A drone's camera tilts 90° between two cheeks. On one side it needs a pivot that also lets two leads, each 0.8 mm thick, out of the camera.

Datum: the tilt axis at the cheek's outer face. Inward is toward the camera.

- Cheek: 1.3 mm thick, with a 6.3 mm hole on the axis. A pilot hole for a 1.4 mm tapping screw lies 8.8 mm behind and 7.2 mm above the axis and runs 4.1 mm deep, through a boss on the cheek's inner side; the screw's head is 2.7 mm across and 1.2 high.
- Camera barrel: its end wall lies 1.5 to 2.6 mm inward and has a 6.4 mm hole.
- Leads: they come along the axis and go on into the hull, 12.6 mm behind and about 4.6 mm above it. They already have plugs on when this piece is fitted from outside.

The camera weighs less than 10 g and moves at 30°/s. Make 100,000 a year.

Since the leads must leave on the axis, the pivot is hollow. The piece is an ABS moulding drawn along its stub: a disc that covers the hole, with a tail to the single screw.

The stub is 6.2 mm across and reaches 5.3 mm inward, well past the barrel's wall. Under 10 g of camera, a plain plastic bearing is enough.

Its bore is 4.2 mm, which leaves about 1 mm of wall. The plugs wouldn't pass it, so a 2.4 mm slot opens the stub along its whole length. The leads are laid in from the side and the cap is pushed on over them.

The slot points rearward and 20° up, straight at the hull's opening. It runs on as a channel under the cap's roof, 2.2 mm wide and 1.1 mm deep. There the two leads lie side by side against the cheek, hidden and without a sharp bend.

The disc is 10.8 mm across and 2.2 mm high. The screw's head sits in a recess, almost flush.

CAD program (CadQuery, mm):

```python
"""Cable cap. The x axis is the tilt axis, with x = 0 at the camera's middle: the cheek's outer face is at x = -18.5, and inward is +x. +y is rearward, +z up."""

import math
import cadquery as cq

WALL = 1.1
SCREW, SMALL_SCREW = 1.7, 1.4  # tapping screws
CLEAR = {SCREW: 1.9, SMALL_SCREW: 1.6}
HEAD_ROOM = {SCREW: 3.6, SMALL_SCREW: 3.0}
CHEEK_X1 = 18.5
CAP_R, CAP_H, CAP_TAIL = 5.4, 2.2, (8.8, 7.2)
CAP_SEAT, CAP_ROOF = CHEEK_X1 + WALL, CHEEK_X1 + CAP_H - WALL
STUB_D, STUB_X = 6.2, 13.2
CAMERA_WIRE_RISE = 20


def polar(r, angle, about=(0, 0)):
    return about[0] + r * math.cos(math.radians(angle)), about[1] + r * math.sin(math.radians(angle))


def side_plane(x, turn=0):
    """Sketches seen from the left side: y and z; depth is x."""
    return cq.Workplane("YZ", origin=(x, 0, 0)).transformed(rotate=(0, 0, turn))


def tangent_tail(plane, r, tail, tail_r):
    """A disc with a round tail, whose flanks are tangent to both."""
    reach, way = math.hypot(*tail), math.degrees(math.atan2(tail[1], tail[0]))
    spread = math.degrees(math.acos((r - tail_r) / reach))
    return (
        plane.moveTo(*polar(r, way + spread))
        .threePointArc(polar(r, way + 180), polar(r, way - spread))
        .lineTo(*polar(tail_r, way - spread, tail))
        .threePointArc(polar(tail_r, way, tail), polar(tail_r, way + spread, tail))
        .close()
    )


def trunnion_cap():
    """The cover on a cheek, with the stub that the camera turns on."""
    cover = tangent_tail(side_plane(-CHEEK_X1), CAP_R, CAP_TAIL, 2).extrude(-CAP_H, taper=8)
    cavity = side_plane(-CHEEK_X1).circle(CAP_R - WALL).extrude(-(CAP_ROOF - CHEEK_X1), taper=8)
    stub = side_plane(-CAP_ROOF).circle(STUB_D / 2).extrude(CAP_ROOF - STUB_X - 0.3, taper=0.5)
    tip = side_plane(-STUB_X - 0.3).circle((STUB_D - 0.11) / 2).extrude(0.3, taper=45)
    head = (
        side_plane(-CAP_SEAT)
        .center(*CAP_TAIL)
        .circle((HEAD_ROOM[SMALL_SCREW] + 1.4) / 2)
        .extrude(-(CHEEK_X1 + CAP_H - CAP_SEAT))
    )
    screw = side_plane(-CHEEK_X1).center(*CAP_TAIL).circle(CLEAR[SMALL_SCREW] / 2).extrude(-CAP_H)
    return cover.cut(cavity).union(stub).union(tip).cut(head).cut(screw)


bore = side_plane(-STUB_X).circle((STUB_D - 2) / 2).extrude(-(CAP_ROOF - STUB_X), taper=0.5)
stub_slot = (
    side_plane(-STUB_X, CAMERA_WIRE_RISE)
    .center(1.8, 0)
    .rect(3.6, 2.4)
    .extrude(-(CAP_ROOF - STUB_X), taper=0.5)
)
rim_slot = (
    side_plane(-CHEEK_X1, CAMERA_WIRE_RISE)
    .center(9, 0)
    .rect(10, 2.2)
    .extrude(-(CAP_ROOF - CHEEK_X1))
)

result = trunnion_cap().cut(bore).cut(stub_slot).cut(rim_slot)
```
